Four of these hold the mast deck of a store robot above its battery deck, and the body's skin is screwed to them as well. Datum: the top of the lower deck, on the post's axis.

The lower deck is 5 mm thick, and the upper one 6, with its underside 199 mm up. Both have 6.6 mm holes on the axis. The posts stand in a rectangle, 334 mm across the robot and 172 fore and aft. The skin's inner face bears on the post 8 mm outboard of its axis, 25 below the upper deck, and is held by an M4 screw.

A shopper's 100 N push on the raised screen pulls or presses each post with about 253 N, and shoves its top sideways with 25 N. About 81 N of weight comes on top. The year's need is 120.

The skin wants a flat seat, so a square bar beats a round one: 16 mm square 6061 puts its face exactly 8 mm from the axis, with no machining. The bar is sawn to 199 mm, then drilled and tapped in a jig.

Each end has an M6 thread, 13 mm deep, on the axis. The M4 cross hole for the skin lies 25 mm from the end, clear of the M6 drilling, which stops at 16. I put a second cross hole 25 mm from the other end. It costs a moment in the jig, and the post then fits either way up and on either side of the robot.

Taken as a cantilever, the post sees 25 N × 199 mm = 5 N m, about 7 MPa on this section. The 253 N along it add 1 or 2. The square ends, drawn tight against both decks, keep it upright.

The part in build123d (millimetres):

```python
"""Upper post."""

import functools
from build123d import *

DECK_Z = 166
DECK_T = 5
DECK_TOP = DECK_Z + DECK_T
POST = 16
THREAD = 13
MAST_DECK_Z = 370
UPPER_SEAT = 25
PITCH = {2.5: 0.45, 3: 0.5, 4: 0.7, 5: 0.8, 6: 1, 8: 1.25}
UP = (0, 0, 1)
DOWN = (0, 0, -1)
LEFT = (-1, 0, 0)
FORE = (0, -1, 0)
LOW = (Align.CENTER, Align.CENTER, Align.MIN)


def facing(point, way):
    """The place at a point, with its z along a way."""
    return Location(Plane(point, x_dir=(0, 1, 0) if abs(way[0]) > 0.9 else (1, 0, 0), z_dir=way))


def boss(d, long, way, points, mode=Mode.ADD):
    with Locations(*[facing(p, way) for p in points]):
        Cylinder(d / 2, long, align=LOW, mode=mode)


def bore(d, deep, way, points):
    boss(d, deep, way, points, Mode.SUBTRACT)


def tap(d, deep, way, points):
    """Blind threads, drilled three pitches deeper."""
    bore(d, deep, way, points)
    bore(round(d - PITCH[d] + 0.01, 1), deep + 3 * PITCH[d], way, points)


def square_post(long, seat, cross=0):
    with BuildPart() as post:
        Box(POST, POST, long, align=LOW)
        tap(6, THREAD, UP, [(0, 0, 0)])
        tap(6, THREAD, DOWN, [(0, 0, long)])
        bore(4, POST, LEFT, [(POST / 2, 0, z) for z in (seat, long - seat)])
        if cross:
            bore(4, POST, FORE, [(0, POST / 2, z) for z in (cross, long - cross)])
    return post.part


@functools.cache
def make_upper_post():
    return square_post(MAST_DECK_Z - DECK_TOP, UPPER_SEAT)


result = make_upper_post()
```
